This piece carries a robot arm's turret round a fixed hollow hub. Datum: turning axis, heights from the fixed plate below; x rearward, y right.

- Two 40×52×7 ball bearings hold it by their outer rings, at heights 1.5–8.5 and 11–18.
- At height 18 stand a bracket (M4 at y 37.3, x −23, 0, 12; 3 mm dowels at x −16, 6) and a motor bridge (M4 at x 30, y ±26).
- A cover skirt, bore 103.4, takes radial M2 screws at height 12, at 60, 90, 120, 240, 270 and 300° from +x.
- A fixed 4 mm pin at x 43, y 0, 3 mm high, must stop it just past ±130°.
- A 3×10 sensor reads a magnet below (−34, −10).

Tilting moment 9 N m, torque 2.6 N m. Dry room, 200 a year.

Both bearing seats must share one axis, so I turn this from 6061-T6 and then mill and drill it. It is 17 mm thick and 103 mm across, 0.2 mm a side inside the skirt. A rib of 49 mm bore, 2.5 mm high, shoulders both outer rings. The bearing centres are 9.5 mm apart, so the 9 N m loads each with about 950 N.

The lower seat, 51.98 mm, is a press fit made on the bench. The upper is 52.02 mm for retaining compound, so that closing the pair sends no force through the balls.

The pin runs in a groove under the disc, 5 mm wide and 4 mm deep, whose ends stop it. The M4 holes end 3.4 mm above that groove. The M2 rim threads are only 4.2 mm deep, because one bracket screw stands 0.9 mm behind its hole. The sensor gets a 3.1 mm through hole.

The part in build123d (millimetres):

```python
"""Turntable. The top of the fixed plate, height 0 in the brief, lies at z = 83."""

import math
from collections import namedtuple
from build123d import *

Turned = namedtuple("Turned", "axis start outside inside")  # steps: (diameter, where it ends)
Thread = namedtuple("Thread", "pitch core clear head")  # head: of the countersunk screw
Bearing = namedtuple("Bearing", "bore outside width seat")


def polar(r, angle, centre=(0, 0)):
    return (centre[0] + r * math.cos(math.radians(angle)), centre[1] + r * math.sin(math.radians(angle)))


RANGES = {"J1": (-130, 130), "J2": (-80, 90), "J3": (-85, 40), "J4": (-160, 160), "J5": (-192, 15), "J6": (-179, 179)}
OVERRUN = 3
THREADS = {2: Thread(0.4, 1.6, 2.4, 4.5), 2.5: Thread(0.45, 2.05, 2.9, 5.6), 3: Thread(0.5, 2.5, 3.4, 6.7), 4: Thread(0.7, 3.3, 4.5, 9)}
EDGE = 0.4  # lead-in on seats, pilots and turned edges
PIN_PRESS = 0.02
BOND_PLAY = 0.02
DOWEL_D = 3
STOP_D = 4
PRELOAD = 0.04  # an inner spacer is this much shorter than its outer mate; it is lapped to suit its measured pair of bearings
BOND_HOLE = 3.1
B6808 = Bearing(40, 52, 7, 51.98)
TABLE_D, TABLE_Z, TABLE_TOP = 103, 84, 101
RING_SHOULDER = 43.6
BEARING_LOW, BEARING_HIGH = TABLE_Z + 0.5, TABLE_TOP - B6808.width
BASE_SPACER = Turned("z", BEARING_LOW + B6808.width, [(RING_SHOULDER, BEARING_HIGH - PRELOAD)], [(B6808.bore + 0.1, BEARING_HIGH - PRELOAD)])
TURNTABLE = Turned("z", TABLE_Z, [(TABLE_D, TABLE_TOP)], [(B6808.seat, BASE_SPACER.start), (49, BEARING_HIGH), (B6808.outside + BOND_PLAY, TABLE_TOP)])
TURRET_STOP_R, TURRET_HOME = 43, (-34, -10)
TURRET_MOTOR_X = 30
BRIDGE_SCREWS = [(TURRET_MOTOR_X, y) for y in (26, -26)]
SHELL_SCREW_Z, SHELL_SCREW_ANGLES = 95, (90, 120, 60, 240, 270, 300)
RIM_THREAD, RIM_RUN_ON = 4.2, 1.5  # for a bottoming tap: the rim's holes end short of the bracket's screws
BRACKET_SCREWS, BRACKET_DOWELS = [(x, 37.3) for x in (-23, 0, 12)], [(x, 37.3) for x in (-16, 6)]
ARM_FOOT_R = 32
ARM_REAR_R = 750
ARM_REAR_AT = -3.7
ARM_REAR_CENTRE = polar(ARM_FOOT_R - ARM_REAR_R, ARM_REAR_AT)
CUT = Mode.SUBTRACT
HANG = (Align.CENTER, Align.CENTER, Align.MAX)
WAYS = {"+x": (1, 0, 0), "-x": (-1, 0, 0), "+y": (0, 1, 0), "-y": (0, -1, 0), "+z": (0, 0, 1), "-z": (0, 0, -1)}


def level(z):
    """Sketch in x, y; extrudes upward."""
    return Plane.XY.offset(z)


def spots(way, points, at):
    """Places on a face that looks along way: their z points out of it, as a screw's head does."""
    place = {"x": lambda u, v: (at, u, v), "y": lambda u, v: (u, at, v), "z": lambda u, v: (u, v, at)}[way[1]]
    return [Plane(place(*p), x_dir=WAYS["+y" if way[1] == "x" else "+x"], z_dir=WAYS[way]).location for p in points]


def spot(way, at, point=(0, 0)):
    return spots(way, [point], at)[0]


def radial(angle, r, z):
    return Plane((*polar(r, angle), z), x_dir=(0, 0, 1), z_dir=(*polar(1, angle), 0)).location


def drill(places, d, depth, mode=CUT):
    with Locations(*places):
        Cylinder(d / 2, depth, align=HANG, mode=mode)


def tap(places, size, depth, run_on=3):
    """A blind thread; its core hole goes run_on pitches deeper."""
    drill(places, size, depth)
    drill(places, THREADS[size].core, depth + run_on * THREADS[size].pitch)


def arc_slot(r, start, sweep, width, centre=(0, 0)):
    with BuildLine(mode=Mode.PRIVATE) as path:
        CenterArc(centre, r, start, sweep)
    SlotArc(path.wire(), width)


def turned_outline(shape):
    """Half the section of a turned piece as (radius, height), up the outside and down the bore, edges broken."""
    def flank(steps):
        ends = [shape.start, *(end for _, end in steps)]
        return [(d / 2, h) for (d, end), begin in zip(steps, ends) for h in (begin, end)]
    sharp, broken = [Vector(*p) for p in flank(shape.outside) + flank(shape.inside)[::-1]], []
    for before, here, after in zip(sharp[-1:] + sharp[:-1], sharp, sharp[1:] + sharp[:1]):
        come, go = here - before, after - here
        size = min(EDGE, 0.4 * come.length, 0.4 * go.length)
        broken += [here - come.normalized() * size, here + go.normalized() * size] if come.cross(go).Z > 0 and here.X > 0 else [here]
    return [(p.X, p.Y) for p in broken]


def spin(outline, axis="z"):
    """Revolves (radius, height) points."""
    way = WAYS["+" + axis]
    across = WAYS["+y" if axis == "x" else "+x"]
    with BuildSketch(Plane((0, 0, 0), x_dir=across, z_dir=Vector(across).cross(Vector(way)))) as section:
        Polygon(*outline, align=None)
    revolve(section.sketch, Axis((0, 0, 0), way))


def turn(shape):
    spin(turned_outline(shape), shape.axis)


TABLE_RIM_HOLES = [radial(a, TABLE_D / 2, SHELL_SCREW_Z) for a in SHELL_SCREW_ANGLES]


def flank(centre, r, v):
    """Not used for this part."""
    return (centre[0] - math.copysign(math.sqrt(r * r - (v - centre[1]) ** 2), centre[0] if centre is ARM_REAR_CENTRE else -1), v)


with BuildPart() as table:
    turn(TURNTABLE)
    with BuildSketch(level(TABLE_Z)):  # the stop pin's groove
        sweep = RANGES["J1"][1] + OVERRUN
        arc_slot(TURRET_STOP_R, -sweep, 2 * sweep, STOP_D + 1)
    extrude(amount=4, mode=CUT)
    tap(spots("+z", BRACKET_SCREWS + BRIDGE_SCREWS, TABLE_TOP), 4, 7.5)
    drill(spots("+z", BRACKET_DOWELS, TABLE_TOP), DOWEL_D - PIN_PRESS, 6)
    drill([spot("+z", TABLE_TOP, TURRET_HOME)], BOND_HOLE, TABLE_TOP - TABLE_Z)
    tap(TABLE_RIM_HOLES, 2, RIM_THREAD, RIM_RUN_ON)

result = table.part
```
